Four quadcopter arms meet at the middle of the frame, sandwiched between two flat plates. Design the piece that fills the space between their roots and locates them.

Datum: the frame's centre, in plan.
- Each root's centreline passes through its bolts at (±19.5, ±34.1) and (±11.7, ±23.7).
- At the inner bolt the root is 9 mm wide. From there it tapers evenly to a theoretical point 13 mm further in, rounded to 2.5 mm radius.
- The arms are 6 mm thick.
- Four M3 screws on a 30.5 mm square pass through both plates and this piece, and are tightened hard.

A motor's reaction can twist its root in plan with 0.38 N m. The roots must slide in and out by hand when an arm is changed. Yearly need: 400.

The piece has two jobs: to keep the plates apart under the four screws, and to give each arm a seat. The first fixes the thickness at 6 mm, the same as the arms. The screws then squeeze this piece, and an arm is held only by its own bolts.

I rout it from phenolic laminate, which takes the screws' pressure and needs no tooling.

Four notches copy the tapered roots with 0.1 mm of play on each face, so a new arm goes in by hand and finds its angle from the taper. The notch ends have a 2.6 mm radius, which a 3 mm cutter can follow.

The outline is 38 x 51 mm. That leaves 2.1 mm of laminate outside the 3.2 mm screw holes. The web between neighbouring notches is nearly 12 mm wide. An 8 mm hole goes through the centre.

CAD program (build123d, mm):

```python
"""Centre key."""

import math
from build123d import *

MOTOR_X, MOTOR_Y = 111, 97  # 295 diagonal
ARM_SWEEP = 34.5
CORNERS = [(-1, -1), (1, -1), (1, 1), (-1, 1)]
ARM_T = 6
M3_CLEAR = 3.2
ARM_L, ROOT_ANGLE, BOLT_PITCH = 111, 53, 13
ROOT_HALF, ROOT_APEX, ROOT_TIP_R = 4.5, 26, 2.5
KEY_HALF, KEY_MOUTH, KEY_PLAY, CENTRE_HOLE = 19, 14, 0.1, 8
STACK = 30.5  # standard square of flight stacks and video transmitters


def polar(radius, angle):
    return radius * math.cos(math.radians(angle)), radius * math.sin(math.radians(angle))


def square(pitch, y=0):
    return [(sx * pitch / 2, y + sy * pitch / 2) for sx, sy in CORNERS]


def across_y(half):
    """The corners (x, y, radius) of a right half, followed by their mirror images."""
    return half + [(-x, y, r) for x, y, r in reversed(half) if x]


def across_x(half):
    return half + [(x, -y, r) for x, y, r in reversed(half) if y]


def outline(corners):
    """A face from corners (x, y, radius): straight sides joined by tangent arcs."""
    ends = []
    for before, (x, y, r), after in zip(corners[-1:] + corners, corners, corners[1:] + corners):
        at = Vector(x, y)
        a, b = (Vector(*before[:2]) - at).normalized(), (Vector(*after[:2]) - at).normalized()
        half = math.radians(a.get_angle(b)) / 2
        ends.append((at + a * (r / math.tan(half)), at + (a + b).normalized() * (r / math.sin(half) - r), at + b * (r / math.tan(half)), r))
    edges = []
    for (start, middle, end, r), following in zip(ends, ends[1:] + ends):
        if r:
            edges.append(Edge.make_three_point_arc(start, middle, end))
        edges.append(Edge.make_line(end, following[0]))
    face = Face(Wire(edges))
    return face if face.normal_at().Z > 0 else -face


def root_point(along, across):
    """A point by the root of the arm at +x, +y: along it from the outer bolt toward the centre, and across it toward +y."""
    bolt = Vector(MOTOR_X, MOTOR_Y) - Vector(*polar(ARM_L, ARM_SWEEP))
    at = bolt - Vector(*polar(along, ROOT_ANGLE)) + Vector(*polar(across, ROOT_ANGLE + 90))
    return at.X, at.Y


slope = ROOT_HALF / (ROOT_APEX - BOLT_PITCH)
apex = ROOT_APEX + KEY_PLAY / math.sin(math.atan(slope))
mouth = (apex - KEY_MOUTH) * slope
quarter = [(KEY_HALF, KEY_HALF, 3), (*root_point(KEY_MOUTH, -mouth), 0.8), (*root_point(apex, 0), ROOT_TIP_R + KEY_PLAY), (*root_point(KEY_MOUTH, mouth), 1)]
with BuildPart() as key:
    with BuildSketch():
        add(outline(across_x(across_y(quarter))))
        with Locations(square(STACK)):
            Circle(M3_CLEAR / 2, mode=Mode.SUBTRACT)
        Circle(CENTRE_HOLE / 2, mode=Mode.SUBTRACT)
    extrude(amount=ARM_T)

result = key.part
```
